One of two plates, 10 mm apart, that carry a track unit of a 13 kg robot in wet grit; 1,200 a year. Places are x/z in mm, x rearward from mid-hull, z from the floor: M4 arm pivots -120.5/29.5, -73.5/30.7, -26.5/31.9, 20.5/33.1, 67.5/34.3, 114.5/38; M3 spring posts -92.6/50.3, -44.7/51.3, 3.3/52.3, 51.3/53.1, 99.4/53.8, 146.3/50.6; M5 rollers -143/37.7, -57/77.5, 47/77.5; M4 frame screws -105.5/61, -93/38.5, -46/39.7, -17/71, 1/40.9, 48/42.1, 79/70, 96/36.5, 97/68, 120/69, 134/68; 4 mm pilots -36.5/62, 27.5/62, where the outer plate takes a side handle's M4 screws instead; M4 clamp screws -134/68.5, -115.5/54, sliding 9 mm forwards. Each arm's 4 mm pin circles its pivot at 15 mm, resting 102.7, 98.7, 94.5, 89.9, 84.7 and 90 degrees up from rearward, and must be stopped 10 degrees below and 28 above that, with 100 N; track teeth pass in the plate's plane, tips at z 84.5 over the upper rollers and 5.5 mm from the lower roller's axis. In that plane also turn the 28 mm drums of sprocket and idler, at 162/63.5 and -170/63.5, and swing the arms' 9 mm axle collars, 23.5 mm from each pivot, at the pin's angle less 143 degrees.

The neighbours set the holes; the sheet, the outline and the stops are free. I take 3 mm 5052-H32 aluminium, which stands the wet, and cut it by laser, because 43 holes and slots then come with the outline. The faces that get clamped are masked from the paint.

Each arm's pin runs in an arc slot 5 mm wide, whose ends are the stops: 100 N on 4 x 3 mm is 8 MPa. Pivot and pilot holes are 4.2 mm, to keep wheels and frame in place; frame screws get 4.5 mm. The clamp screws slide in slots 13 mm long, which gives the 9 mm.

The top edge lies at z 76 or lower, under the track's teeth. Only at the two upper rollers do ears rise to z 83, 1.5 mm under the tips, to surround the bolts. Under the lower roller the nose clears the tips by 0.6 mm. The lower edge drops in lobes, 5 mm below each pivot, and is higher between them, where the axle collars swing up; only round the frame screw at 96/36.5 does an ear reach down to z 30. A third fork slot and a 2.5 mm hole beside each pivot stay empty.

CAD program (CadQuery, mm):

```python
"""Side plate. x is the brief's x, y is the brief's z, up from the floor; the middle of the sheet lies at z = 0."""

from math import acos, cos, degrees, radians, sin
import cadquery as cq

CLEAR = {2: 2.4, 3: 3.4, 4: 4.5, 5: 5.5}  # clearance holes
SIDE_HANDLE = (-4.5, 62)
SIDE_SPAN = 64
KNUCKLE_R = 1.8
TREAD = 3
SPROCKET, IDLER = (162, 63.5), (-170, 63.5)
PLATE = 3
PLATE_TOP, PLATE_CORNER_R, PLATE_EAR_R = 76, 3, 6.5
PLATE_NOSE = [(-148, 73.5), (-148, 36), (-145, 33), (-131, 33), (-122.5, 24.5)]
PLATE_TAIL = [(153, 46), (146.5, 60), (142, 73)]
ROLLER_EAR = [(16, 0), (2.5, 7), (-2.5, 7), (-16, 0)]  # on the top edge, at each return roller
LOBE = [(-8, 2), (-4, -5), (11, -5), (15, 2)]  # the plate's lower edge round each pivot
PIVOT_HOLE, SPARE_HOLE, SPARE_HOLE_AT = 4.2, 2.5, (8.5, -1)
WHEEL = (7, 19, 6)  # bearing 607: bore, outside, width
AXLE_BORE = 5.2
RETURN_ROLLERS = [(-57, 77.5), (47, 77.5)]
RAMP_ROLLER = (-143, 37.7)
WHEEL_Z = TREAD + KNUCKLE_R + WHEEL[1] / 2
ARM_LENGTH, ARM_TOP, HOOK_R = 23.5, 15, 13.5
PIN_ANGLE, HOOK_ANGLE = 53, 32  # on the arm, with its wheel plumb under the pivot
DROOP, BUMP = 10, 28
STOP_PIN = (4, 16)
ARC_SLOT = 5
POST_BEHIND = 27
SPRING_SLOPES = [16] * 5 + [0]  # the sixth passes under the sprocket's hub
FIRST_PIVOT, PIVOT_PITCH, PIVOT_RAKE = (-120.5, 29.5), 47, 1.2
LAST_PIVOT_Z, LAST_TRAIL = 38, 37  # the sixth wheel rides clear of the floor
PIVOTS = [(FIRST_PIVOT[0] + k * PIVOT_PITCH, FIRST_PIVOT[1] + k * PIVOT_RAKE if k < 5 else LAST_PIVOT_Z) for k in range(6)]
TRAILS = [degrees(acos((z - WHEEL_Z) / ARM_LENGTH)) for _, z in PIVOTS[:5]] + [LAST_TRAIL]
LOW_SCREWS = [(x + 27.5, z + 9) for x, z in PIVOTS[:4]]
MOUNTS = [(-105.5, 61), (-17, 71), (79, 70), LOW_SCREWS[0], LOW_SCREWS[3]]
TIES = LOW_SCREWS[1:3] + [(120, 69)]
FORK_SCREWS, FORK_SPARE_HOLE = [(36, 5), (54.5, -9.5)], (52.5, 4.5)
FORK_TRAVEL = 9  # with a new track the idler stands at the back of its slots
REAR_SCREWS = [(-65, 4.5), (-28, 4.5), (-66, -27)]


def polar(centre, radius, angle):
    return centre[0] + radius * cos(radians(angle)), centre[1] + radius * sin(radians(angle))


def shifted(points, by):
    return [(x + by[0], y + by[1]) for x, y in points]


HOOKS = [polar(pivot, HOOK_R, trail + HOOK_ANGLE) for pivot, trail in zip(PIVOTS, TRAILS)]
POSTS = [polar(hook, POST_BEHIND, slope) for hook, slope in zip(HOOKS, SPRING_SLOPES)]
HANDLE_FEET = [(SIDE_HANDLE[0] + way * SIDE_SPAN / 2, SIDE_HANDLE[1]) for way in (-1, 1)]
REAR_POINTS = shifted(REAR_SCREWS, SPROCKET)


def arc_slot(sketch, centre, radius, start, end, width):
    """Draws a round-ended slot along an arc, from one angle to the other."""
    inner, outer, middle = radius - width / 2, radius + width / 2, (start + end) / 2
    return (
        sketch.moveTo(*polar(centre, outer, start))
        .threePointArc(polar(centre, outer, middle), polar(centre, outer, end))
        .threePointArc(polar(polar(centre, radius, end), width / 2, end + 90), polar(centre, inner, end))
        .threePointArc(polar(centre, inner, middle), polar(centre, inner, start))
        .threePointArc(polar(polar(centre, radius, start), width / 2, start - 90), polar(centre, outer, start))
        .close()
    )


lobes = [point for pivot in PIVOTS for point in shifted(LOBE, pivot)]
ears = [point for x, _ in RETURN_ROLLERS[::-1] for point in shifted(ROLLER_EAR, (x, PLATE_TOP))]
pin_r = STOP_PIN[0] / 2
end_play = degrees((ARC_SLOT / 2 - pin_r) / ARM_TOP)
underside = (0, 0, -PLATE / 2)

plate = (
    cq.Workplane("XY", origin=underside)
    .polyline(PLATE_NOSE + lobes[2:] + PLATE_TAIL + ears)
    .close()
    .extrude(PLATE)
    .edges("|Z")
    .fillet(PLATE_CORNER_R)
)
plate = plate.union(
    cq.Workplane("XY", origin=underside).pushPoints([REAR_POINTS[2]]).circle(PLATE_EAR_R).extrude(PLATE)
)

holes = (
    cq.Workplane("XY", origin=underside)
    .pushPoints(MOUNTS + TIES + REAR_POINTS)
    .circle(CLEAR[4] / 2)
    .pushPoints(PIVOTS + HANDLE_FEET)
    .circle(PIVOT_HOLE / 2)
    .pushPoints(shifted(PIVOTS, SPARE_HOLE_AT))
    .circle(SPARE_HOLE / 2)
    .pushPoints(POSTS)
    .circle(CLEAR[3] / 2)
    .pushPoints(RETURN_ROLLERS + [RAMP_ROLLER])
    .circle(AXLE_BORE / 2)
    .pushPoints(shifted(FORK_SCREWS + [FORK_SPARE_HOLE], (IDLER[0] - FORK_TRAVEL / 2, IDLER[1])))
    .slot2D(FORK_TRAVEL + 4, PIVOT_HOLE)
)
for pivot, trail in zip(PIVOTS, TRAILS):
    pin = trail + PIN_ANGLE
    holes = arc_slot(holes, pivot, ARM_TOP, pin - DROOP + end_play, pin + BUMP - end_play, ARC_SLOT)

result = plate.cut(holes.extrude(PLATE))
```
